Each side of a simulator seat's backrest carries a small loudspeaker, held by this piece. Datum: the speaker's underside and the outer face of the seat's side arm.

- Arm: flat steel with M5 threads 28 and 54 mm above the datum, on one upright line.
- Speaker: 0.42 kg, 70 mm wide, 72 deep and 134 high, with one M5 insert, 10 mm deep, in the middle of its underside.
- Left and right speakers both face the rider's front.
- The seat tilts and shakes with the deck. A rider may steady himself on the speaker: allow 100 N down.
- Room: free outward and below.
- 120 a year, indoors.

A simple angle does it: one leg against the arm, one under the speaker. It is laser cut from 4 mm S235, 40 mm wide, with a single bend.

The speaker's screw sits 44 mm out from the arm. The speaker's side is then 9 mm from the arm, which leaves 5 mm beside the upright leg for the flat heads of the two arm screws. The lower leg is 60 mm long, so 13 mm of metal remains beyond the hole. The upright leg rises to 66 mm, past the upper screw at 54.

A rider's hand may press on the speaker's outer edge, 44 + 35 = 79 mm from the arm. His 100 N there gives 7,900 / 107 = 74 MPa at the bend, and S235 yields at 235. All holes lie on the middle line, so the same bracket fits left and right when turned round. They are 5.5 mm wide for M5.

CAD program (CadQuery, mm):

```python
"""Speaker bracket. Origin at its heel, on the face that carries the speaker."""

import cadquery as cq

EAR_BRACKET_T, EAR_BRACKET_W, EAR_BRACKET_L, EAR_BRACKET_H = 4, 40, 60, 66
EAR_SCREWS_Z, EAR_SPEAKER_X = (28, 54), 44
CLEAR = {3: 3.4, 4: 4.5, 5: 5.5, 6: 6.6, 8: 9, 10: 11}  # clearance holes, ISO 273


t = EAR_BRACKET_T
bracket = (
    cq.Workplane("XZ")
    .polyline([(0, -t), (EAR_BRACKET_L, -t), (EAR_BRACKET_L, 0), (t, 0), (t, EAR_BRACKET_H), (0, EAR_BRACKET_H)])
    .close()
    .extrude(EAR_BRACKET_W / 2, both=True)
    .edges(cq.selectors.NearestToPointSelector((0, 0, -t)))
    .fillet(2 * t)
    .edges(cq.selectors.NearestToPointSelector((t, 0, 0)))
    .fillet(t)
)
speaker_hole = cq.Workplane("XY").center(EAR_SPEAKER_X, 0).circle(CLEAR[5] / 2).extrude(2 * t, both=True)
screw_holes = (
    cq.Workplane("YZ")
    .pushPoints([(0, z) for z in EAR_SCREWS_Z])
    .circle(CLEAR[5] / 2)
    .extrude(2 * t, both=True)
)

result = bracket.cut(speaker_hole).cut(screw_holes)
```
